- A student team's emblem, worn on the mast of its robot: a lime green bow tie that people recognise across a hall.
- One piece, for one robot.
- Datum: centre of its back.
- It is glued to a flat pad 35 mm wide and 18 mm high. A key on the pad, 8 x 8 mm and 1.6 mm high, stands at the datum and keeps it level.
- Above it a camera pivots 70 mm from the datum; below it a sensor bracket begins at 66 mm.
- It carries no load but gets touched. It should be light, since it sits high up.

Shape and colour are the whole job, so it is printed in lime PETG and needs no paint. It lies on its back in the printer, and every feature rises straight from there but the recess for the key, whose roof is a bridge of 8.4 mm. PETG spans that without support.

The wings spread to 120 mm and are about 46 mm high, well clear of camera and bracket. They are 3 mm thick with a rim 2.5 mm wide standing 1 mm proud, which draws the outline at a distance. The knot is 16 x 19 mm and 5 mm thick, so it stands out in front.

Square holes of 4.6 mm, set on their corners, give the wings a woven look and take out weight. Webs of 3.3 mm stay between them, and slivers at the rim are left closed. A recess 8.4 mm square and 2 mm deep takes the key with room for glue, and leaves 3 mm of the knot in front. The key alone doesn't keep the tie level, as it should: its play lets the tie turn by up to 3° either way, which is 3 mm at each wing tip. So the tie must be lined up by eye before the glue sets.

CAD program (CadQuery, mm):

```python
"""Bow tie."""

import cadquery as cq

UP = (True, True, False)
TIE_T = 3
TIE_RIM = 2.5
TIE_KNOT = (15, 19, 5)
TIE_WING = [(7.5, 9), (17, 15), (28, 19.5), (42, 22), (56.5, 23)]
TIE_TIP, TIE_CORNER, TIE_PITCH, TIE_HOLE, TIE_FIRST = 60, 3.5, 11.2, 4.6, 15
TIE_KEY, TIE_KEY_PLAY = (8, 8, 1.6), 0.4


def tie_wing(inset):
    """The outline of the right wing, drawn in by inset."""
    edge = [(x + inset * (x == TIE_WING[0][0]) - inset * (x == TIE_WING[-1][0]), y - inset + 0.6 * inset * (x == TIE_WING[0][0])) for x, y in TIE_WING]
    top = cq.Edge.makeSpline([cq.Vector(x, y, 0) for x, y in edge])
    bottom = cq.Edge.makeSpline([cq.Vector(x, -y, 0) for x, y in edge])

    # the arc of the wing's end
    tip = cq.Vector(TIE_TIP - inset, 0, 0)
    rise = tip.x - edge[-1][0]
    radius = (rise ** 2 + edge[-1][1] ** 2) / (2 * rise)
    middle = cq.Vector(tip.x - radius, 0, 0)

    # the corner's rounding touches both the spline and the arc
    corner = TIE_CORNER - inset / 2
    low, high = 0.5, 1.0
    for _ in range(50):
        along = (low + high) / 2
        tangent = top.tangentAt(along)
        center = top.positionAt(along) + cq.Vector(tangent.y, -tangent.x, 0) * corner
        if (center - middle).Length < radius - corner:
            low = along
        else:
            high = along
    start, stop = top.paramAt(0.0), top.paramAt(along)
    top, bottom = top.trim(start, stop), bottom.trim(start, stop)
    p = top.endPoint()
    q = middle + (center - middle).normalized() * radius
    m = center + ((p - center) + (q - center)).normalized() * corner
    p2, m2, q2 = [cq.Vector(v.x, -v.y, 0) for v in (p, m, q)]

    outline = cq.Wire.assembleEdges(
        [
            top,
            cq.Edge.makeThreePointArc(p, m, q),
            cq.Edge.makeThreePointArc(q, tip, q2),
            cq.Edge.makeThreePointArc(q2, m2, p2),
            bottom,
            cq.Edge.makeLine(bottom.startPoint(), top.startPoint()),
        ]
    )
    return cq.Workplane("XY").add(outline).toPending()


field = tie_wing(TIE_RIM).extrude(TIE_T)
spots = [(TIE_FIRST + i * TIE_PITCH / 2, j * TIE_PITCH / 2) for i in range(8) for j in range(-3, 4) if (i + j) % 2]
lattice = (
    cq.Workplane("XY")
    .pushPoints(spots)
    .polygon(4, TIE_HOLE * 2 ** 0.5)
    .extrude(TIE_T)
    .intersect(field)
    .solids()
    .filter(lambda s: s.Volume() > TIE_HOLE ** 2 / 3 * TIE_T)
)
knot = (
    cq.Workplane("XY")
    .box(TIE_KNOT[0] + 1, TIE_KNOT[1], TIE_KNOT[2], centered=UP)
    .edges("|Z")
    .fillet(1.5)
    .faces(">Z")
    .chamfer(0.8)
)
tie = (
    tie_wing(0)
    .extrude(TIE_T + 1)
    .cut(field.translate((0, 0, TIE_T)))
    .cut(lattice)
    .mirror("YZ", union=True)
    .union(knot)
    .cut(cq.Workplane("XY").box(TIE_KEY[0] + TIE_KEY_PLAY, TIE_KEY[1] + TIE_KEY_PLAY, TIE_KEY[2] + 0.4, centered=UP))
)

result = tie
```
